A drone's battery is a lidded case of cells with a hollow tail cap that holds two side latches. This part joins case to cap and works the latches. Datum: the middle of the case's rear edge, x across, y rearward, z up. The case is 40 × 27.6 mm inside, with its cells ending at y = -6.4. The cap is 46.5 mm wide inside, from z = -22.9 to 13.7; its upper side corners are cut back over 3.3 mm and need closing. Each latch plate is 20.8 mm high, lies at x = 20.1 to 21.3 around y = 7.6, and moves 1.7 mm inward; its 8 mm high arm reaches forward to a hook outside the case. A 4 mm spring pushes each latch outward from x = 14.5, with 3.0 to 4.2 N. A circuit board lies at y = 13.4, and its ribbon comes through the middle from the cells. The cells weigh 168 g. Flame class V-0, 20,000 a year.

Case and cap have different outlines, so I join them with a flat frame. It is injection moulded in flame-retardant PC-ABS, the kind of plastic that suits bonding and welding to housings of the same family.

A 1 mm plate fills the cap's mouth and is welded in, with small blocks behind the cut-back corners. A plain edge would give ultrasound nothing to melt, so the front half of the plate's edge has a ridge. It stands 0.4 mm proud and overlaps the cap's walls by 0.3 mm, save at the latch slots and the cut-back corners. It rests on the cap's mouth and melts as the plate is pressed in by the last 0.5 mm, while a nest holds the cap's walls from outside. The edge's rear half is 0.1 mm clear of the cap, so that the moulded parts slip together and the melt has room. From the plate a collar reaches 2.5 mm into the case, 0.05 mm clear of its walls, for a glued joint that carries the cells. The collar is open at the top, so the case's upper half can be fitted last. A 22 × 18 mm opening passes the ribbon, and two side slots pass the latch arms.

Behind the plate everything stands along y, so the tool needs no slides. Two pillars back the springs. With 4.2 N acting 6.6 mm above the plate, on a root about 7.1 × 1.26 mm, each sees some 15 MPa. Ribs 8 mm above and below the middle stop each latch after 1.7 mm, and outer ribs guide it with 0.2 to 0.3 mm of play on each side. Short webs tie each stop to its guide. Roots over 4.5 mm long, as at the pillars and the collar, are rounded to 0.4 mm; the ridge's step and the short roots of stops and webs stay sharp.

The model, in FreeCAD:

```python
"""Battery frame. Closes the cap, carries the case on a collar, seats the latch springs, and guides and stops the latches.

The brief's datum lies at (0, 60.4, 40.4) here; the axes point the same way.
"""

import math
import FreeCAD as App
import Part
from FreeCAD import Vector

WALL = 1.2
THIN = 1.0
DRAFT = 1.0
RIB_DRAFT = 0.6
PLAY = 0.2
GLUE_GAP = 0.1
MELT = 0.3  # the weld ridge's overlap with the cap's walls
COVE = WALL / 2
RIB_COVE = 0.4
PLAN_Z, LEAN = 52, math.tan(math.radians(1.5))
SIDE = [(21.4, 88), (24.8, 60), (26.6, 43), (28.6, 19), (29.6, 0), (30, -20), (30, -45), (29.8, -60), (29.2, -73)]
DECK_Z = 55.6
TAIL_Y = 80.5
MOUTH_Y = 60
PACK_Y = MOUTH_Y + 0.4
PACK_Z = 40.4
PACK = (42, 29.6)
PACK_LOW, PACK_TOP, PACK_SHOULDER = 16.3, DECK_Z - 0.3, 3.3
COLLAR_Y, FRAME_GATE_Z = PACK_Y - 2.5, 30.6  # the frame's collar in the case, and its gate
LATCH_X = 21.3
LATCH_TRAVEL = 1.7
LATCH_H = 20.8
LATCH_STOP_Z = 8
HOOK_W = 8
PILLAR_X = 14.5
KEY_BOARD_Y = 73.8


def curve(table, t, column=1):
    """A smooth curve through the rows of a table, without overshoot."""
    rates = [(b[column] - a[column]) / (b[0] - a[0]) for a, b in zip(table, table[1:])]
    slopes = [rates[0], *(2 * p * q / (p + q) if p * q > 0 else 0 for p, q in zip(rates, rates[1:])), rates[-1]]
    k = min(sum(row[0] <= t for row in table[1:]), len(table) - 2)
    h = table[k + 1][0] - table[k][0]
    s = (t - table[k][0]) / h
    return (1 + 2 * s) * (1 - s) ** 2 * table[k][column] + s * (1 - s) ** 2 * h * slopes[k] + s * s * (3 - 2 * s) * table[k + 1][column] + s * s * (s - 1) * h * slopes[k + 1]


def tan(degrees):
    return math.tan(math.radians(degrees))


def block(x0, x1, y0, y1, z0, z1):
    return Part.makeBox(x1 - x0, y1 - y0, z1 - z0, Vector(x0, y0, z0))


def rib(x0, x1, z0, z1, root, tip):
    """A drafted rib along y, with these sizes at its tip."""
    more = (tip - root) * tan(RIB_DRAFT)
    z0, z1 = min(z0, z1), max(z0, z1)
    return Part.makeWedge(x0 - more, root, z0 - more, z0, x0, x1 + more, tip, z1 + more, z1, x1)


def boss(x, z, root, tip, d):
    """A pin toward -y, of diameter d at its tip, which grows by the draft toward its root."""
    length = root - tip
    return Part.makeCone(d / 2 + length * tan(RIB_DRAFT), d / 2, length, Vector(x, root, z), Vector(0, -1, 0))


def both(shape):
    """The shape and its twin on the other side."""
    return [shape, shape.mirror(Vector(0, 0, 0), Vector(1, 0, 0))]


def inside_corners(part, longer=0.0):
    """The sharp edges that lie in a hollow between two faces."""
    corners = []
    for edge in part.Edges:
        if edge.Length <= longer:
            continue
        faces = [f for f in part.Faces if any(e.isSame(edge) for e in f.Edges)]
        if len(faces) != 2:
            continue
        middle = edge.valueAt((edge.FirstParameter + edge.LastParameter) / 2)
        a, b = (f.normalAt(*f.Surface.parameter(middle)) for f in faces)
        # beside a hollow edge, the way out of one face leads into the material behind the other
        if a.cross(b).Length > 0.4 and part.isInside(middle + (a - b) * 0.01, 1e-6, False):
            corners.append(edge)
    return corners


def half_width(y, z):
    return curve([(b, a) for a, b in SIDE[::-1]], y) + (z - PLAN_Z) * LEAN


def pack_cap_form(inset):
    """The battery's tail cap, which continues the sides of the drone's body."""
    front = PACK_Y - 2
    # the corners at the tail stay sharp, as they lie clear of the frame
    side_view = [(front, PACK_TOP - inset), (TAIL_Y - 0.2 - inset, PACK_TOP - 0.3 - inset), (TAIL_Y - 1.6 - inset, PACK_LOW + 0.3 + inset), (front, PACK_LOW + inset)]
    edge = lambda y, z: half_width(PACK_Y, z) - inset + (y - PACK_Y) * (half_width(TAIL_Y, z) - half_width(PACK_Y, z)) / (TAIL_Y - PACK_Y)
    points = [Vector(edge(y, z), y, z) for y, z in side_view]
    side = Part.Face(Part.makePolygon(points + points[:1]))
    right, left = both(side.extrude(Vector(-60, 0, 0)))
    return right.common(left).removeSplitter().Solids[0]


def pack_cap_room(inset, radius=COVE):
    """The cap's hollow, with its long corners rounded."""
    room = pack_cap_form(inset)
    return room.makeFillet(radius, [e for e in room.Edges if abs(e.CenterOfMass.x) > 15 and PACK_Y < e.CenterOfMass.y < TAIL_Y - 5])


def pack_section(inset, radius):
    """Across the battery, which is widest at the seam of case and lid; as deep as the collar."""
    x, z = PACK[0] / 2 - inset, PACK[1] / 2 - inset
    half = [(x - z * tan(DRAFT), PACK_Z - z), (x, PACK_Z), (x - z * tan(DRAFT), PACK_Z + z)]
    points = [Vector(u, COLLAR_Y, v) for u, v in half + [(-u, v) for u, v in half[::-1]]]
    section = Part.Face(Part.makePolygon(points + points[:1])).extrude(Vector(0, PACK_Y - COLLAR_Y, 0))
    return section.makeFillet(radius, [e for e in section.Edges if e.BoundBox.YLength > 1 and abs(e.CenterOfMass.z - PACK_Z) > 5])


back, step, stop, collar = PACK_Y + THIN, PACK_Y + THIN / 2, LATCH_X - WALL - LATCH_TRAVEL, COLLAR_Y
across = lambda x0, x1, z0, z1, tip: [r for k in (1, -1) for r in both(rib(x0, x1, PACK_Z + k * z0, PACK_Z + k * z1, back, tip))]

frame = block(-30, 30, PACK_Y, back, 0, 60).fuse(both(block(LATCH_X + 0.8, 30, PACK_Y, PACK_Y + PACK_SHOULDER, PACK_TOP - 4, 60))).removeSplitter()
frame = frame.common(pack_cap_room(WALL + PLAY / 2, COVE - PLAY / 2))

# the weld ridge on the front half of the plate's edge, which melts on the cap's mouth; it leaves out the cut-back corners
ridge = block(-30, 30, PACK_Y, step, 0, PACK_TOP - 4).fuse(block(-LATCH_X - 0.8, LATCH_X + 0.8, PACK_Y, step, 0, 60)).removeSplitter()
frame = frame.fuse(ridge.common(pack_cap_room(WALL - MELT))).removeSplitter()

ring = pack_section(THIN + GLUE_GAP / 2, 1.4).cut(pack_section(2 * THIN + GLUE_GAP, 0.6))
frame = frame.fuse(ring.common(block(-30, 30, collar, PACK_Y, 0, PACK_Z + HOOK_W / 2))).removeSplitter()

window = block(-11, 11, collar, back, PACK_Z - 7, PACK_Z + 11)
window = window.makeFillet(2, [e for e in window.Edges if e.BoundBox.XLength < 1 and e.BoundBox.ZLength < 1])
frame = frame.cut([window, *both(block(stop - PLAY, 30, collar, back, PACK_Z - HOOK_W / 2 - 0.3, PACK_Z + HOOK_W / 2 + 0.3))])

frame = frame.fuse([
    boss(0, FRAME_GATE_Z, PACK_Y + 0.5, collar, 1.6),  # the gate's stub, which stands free in the case
    *both(rib(PILLAR_X - 1.1, PILLAR_X - 0.1, PACK_Z - 3.4, PACK_Z + 3.4, back, KEY_BOARD_Y)),
    *across(PILLAR_X + 2, stop - 0.1, LATCH_STOP_Z - THIN / 2, LATCH_STOP_Z + THIN / 2, KEY_BOARD_Y - 2),
    *across(PILLAR_X + 2, LATCH_X - 0.3, LATCH_H / 2 + 0.3, LATCH_H / 2 + 0.3 + THIN, KEY_BOARD_Y - 2),
    *across(PILLAR_X + 2, PILLAR_X + 2 + THIN, LATCH_STOP_Z, LATCH_H / 2 + 0.7, KEY_BOARD_Y - 2),
]).removeSplitter().Solids[0]
frame = frame.makeFillet(RIB_COVE, [e for e in inside_corners(frame, 4.5) if abs(e.CenterOfMass.y - step) > 0.01])  # all but the ridge's step

result = frame
Part.show(result)
```
